Needed: an end for the tube of a spring balancer, 800 a year, because the same part closes both ends. At one end it takes the thrust of three nested springs, 24 kN at most, and guides the rod that runs through them. At the other it closes the tube, with a 50 mm cap in its centre.

Datum: the tube's end face, on its axis, measured outward. The tube is 324 outside; its mouth is 308.8 across and 12 deep.
- Springs, outside / inside diameter and seat: 286 / 236 at 36 mm, 226 / 186 at 32, 176 / 148 at 28.
- Rod bush: 50 outside, 48 long under a 62 flange.
- Four M12 tie rods, 183 from the axis at 57°, 123°, 237° and 303°, pull the two ends together.
- For mounting, three long M12 screws on a 116 circle, one at 90°, hold the springs back.

It works in a dusty hall and is seldom opened.

I cast it in ductile iron, mouth down, because one core can then form the whole spring room with its seats. The seats step by 4 mm, and each step stands inside its spring with 1 mm of play all round, so the springs centre themselves. The floor is 16 thick under the middle of the outer spring's wire and 28 in the middle of the head; the rounding outside thins it to 12 at that spring's outer edge and to 8.5 at the corner.

That thick middle also holds the three M12 threads for mounting. The bush sits in a 50 mm bore through a boss that rises to 66 mm. A spigot of 308.5, 8 long, centres the head in the tube.

The tie rods lie outside the tube, so four ears carry them. Each takes a quarter of the thrust, 6 kN, about 21 mm out from the skin. On a section 34 wide and 24 high that is some 40 MPa, before the tie's preload. Ears and boss are heavier than the 13 mm side wall, so each gets a riser. Machining is limited to the spigot, bore, boss face, holes and nut seats.

With a plain top face, nothing would warn whoever opens the balancer. The springs are 800 long when free and stay some 240 shorter in the tube even with the rod let go; at 53 N/mm together they still push with over 12 kN, so a head whose tie nuts are undone shoots off, and the three mounting screws don't prevent it. So the pattern carries raised letters on the top face, between the M12 threads and the rounding, 10 high and 1 proud: "SPRINGS LOADED - OPEN ONLY IN A PRESS". They run half round the axis, 95 from it, and stand on both ends of the tube. They only warn: nothing but the tie rods holds the head.

CAD program (CadQuery, mm):

```python
"""Balancer head."""

import math
import cadquery as cq

STOCK, PRINT = 3, 30  # left on cast faces and bores that are machined; how far a core reaches into the mould


def polar(r, angle):
    return r * math.cos(math.radians(angle)), r * math.sin(math.radians(angle))


DRUM_D = 324
DRUM_MOUTH = 308.8
HEAD_DEPTH, HEAD_FLOOR, HEAD_SPIGOT, HEAD_BORE, HEAD_BOSS = 52, 36, 8, 50, 66
TIE_RODS = [polar(183, a) for a in (57, 123, 237, 303)]
EAR_TOP = 24
SPRING_STEP = 4
SPRINGS = {"Outer spring": (25, 286, 8), "Middle spring": (20, 226, 10), "Inner spring": (14, 176, 12)}  # wire, outside, active coils

SPRING_PILOTS = [outside - 2 * wire - 2 for wire, outside, _ in SPRINGS.values()]
HEAD_ROOM_D = 298
HEAD_PARTING = -HEAD_SPIGOT - STOCK
WARNING = "SPRINGS LOADED - OPEN ONLY IN A PRESS"  # cast on the top face, on an arc round the axis
LETTER, LETTER_STROKE, LETTER_RISE, LETTER_R, LETTER_STEP = (6, 10), 1.6, 1, 95, 5  # across and high; width of a stroke; how far proud; from the axis to their middle; degrees from one to the next
# Each stroke runs from point to point of a number pad with 7, 8, 9 on top; a doubled digit squares off the end of a slanting one
STROKES = {"A": "1793 46", "D": "1786621", "E": "9713 46", "G": "971365", "I": "28", "L": "713", "N": "1739", "O": "17931",
           "P": "17964", "R": "1796433", "S": "974631", "Y": "77599 52", "-": "46", " ": ""}


def turned(angle):
    return cq.Location((0, 0, 0), (0, 0, 1), angle)


def lettering():
    """The strokes of the warning, as bars that are rooted 1 deep in the top face."""
    half, bars = LETTER_STROKE / 2, []
    across, up = LETTER[0] / 2 - half, LETTER[1] / 2 - half
    for k, letter in enumerate(WARNING):
        turn = turned(LETTER_STEP * ((len(WARNING) - 1) / 2 - k))
        for line in STROKES[letter].split():
            points = [((column - 1) * across, LETTER_R + (row - 1) * up) for row, column in (divmod(int(n) - 1, 3) for n in line)]
            for (x, y), (u, v) in zip(points, points[1:]):
                slanting = x != u and y != v
                length = math.dist((x, y), (u, v)) + (0 if slanting else LETTER_STROKE)
                bar = cq.Workplane().box(length, LETTER_STROKE, 1 + LETTER_RISE, centered=(True, True, False))
                at = turn * cq.Location(((x + u) / 2, (y + v) / 2, HEAD_DEPTH - 1)) * turned(math.degrees(math.atan2(v - y, u - x)))
                bars.append(bar.val().moved(at))
    return cq.Workplane().newObject(bars)


def head_skin():
    r, low = DRUM_D / 2, HEAD_PARTING
    head = (
        cq.Workplane("XZ")
        .polyline([(0, low), (r, low), (r - 1.5, HEAD_DEPTH), (0, HEAD_DEPTH)])
        .close()
        .revolve(360, (0, 0, 0), (0, 1, 0))
        .faces(">Z")
        .edges()
        .fillet(34)
    )
    boss = cq.Solid.makeCone(92 / 2, 84 / 2, HEAD_BOSS + STOCK - HEAD_DEPTH + 1, cq.Vector(0, 0, HEAD_DEPTH - 1))
    head = head.union(cq.Workplane(obj=boss))

    foot = cq.Sketch().rect(48, 34).vertices().fillet(14).reset()
    top = cq.Sketch().rect(46, 32).vertices().fillet(14).reset()
    for x, y in TIE_RODS:
        ear = (
            cq.Workplane("XY", origin=(math.hypot(x, y) - 8, 0, low))
            .placeSketch(foot, top.moved(cq.Location((0, 0, EAR_TOP + STOCK - low))))
            .loft(ruled=True)
            .rotate((0, 0, 0), (0, 0, 1), math.degrees(math.atan2(y, x)))
        )
        head = head.union(ear)
    return head.union(lettering())


def head_core():
    r = HEAD_ROOM_D / 2
    steps = [p for k, d in enumerate(SPRING_PILOTS) for p in ((d / 2, HEAD_FLOOR - k * SPRING_STEP), (d / 2 - 1, HEAD_FLOOR - (k + 1) * SPRING_STEP))]
    share = 2 / math.hypot(3, HEAD_FLOOR - HEAD_PARTING)  # the corner at the floor is broken by 2
    profile = [
        (0, HEAD_PARTING - PRINT),
        (r - 1, HEAD_PARTING - PRINT),
        (r + 1, HEAD_PARTING),
        (r - 2 + 3 * share, HEAD_FLOOR - (HEAD_FLOOR - HEAD_PARTING) * share),
        (r - 4, HEAD_FLOOR),
        *steps,
        (0, steps[-1][1]),
    ]
    return cq.Workplane("XZ").polyline(profile).close().revolve(360, (0, 0, 0), (0, 1, 0))


def make_balancer_head():
    head = head_skin().cut(head_core())

    # mouth face and spigot
    face = cq.Workplane("XY", origin=(0, 0, -HEAD_SPIGOT)).circle(DRUM_D / 2 + 8).extrude(-STOCK - 1)
    spigot = (
        cq.Workplane("XY")
        .circle(DRUM_D / 2 + 8)
        .circle((DRUM_MOUTH - 0.3) / 2)
        .extrude(-HEAD_SPIGOT)
    )
    head = head.cut(face).cut(spigot)

    # boss face and bore
    head = head.cut(cq.Workplane("XY", origin=(0, 0, HEAD_BOSS)).circle(50).extrude(5))
    head = (
        head.faces(">Z")
        .workplane(origin=(0, 0, 0))
        .pushPoints([(0, 0)])
        .cskHole(HEAD_BORE, HEAD_BORE + 2, 90)
    )

    # plugged in service; at the closed end, three long M12 screws through them hold the disc on the rod that the springs push against, and so the rod out, while the balancer is hung on or taken off
    jack_holes = cq.Workplane("XY", origin=(0, 0, HEAD_DEPTH)).polarArray(116 / 2, 90, 360, 3).circle(6).extrude(-32)

    # tie rods
    ears = cq.Workplane("XY", origin=(0, 0, EAR_TOP)).pushPoints(TIE_RODS)
    rod_seats = ears.circle(13).extrude(STOCK)
    rod_holes = (
        cq.Workplane("XY", origin=(0, 0, EAR_TOP))
        .pushPoints(TIE_RODS)
        .circle(6.5)
        .extrude(-(EAR_TOP - HEAD_PARTING + 2))
    )
    return head.cut(jack_holes).cut(rod_seats).cut(rod_holes)


result = make_balancer_head()
```
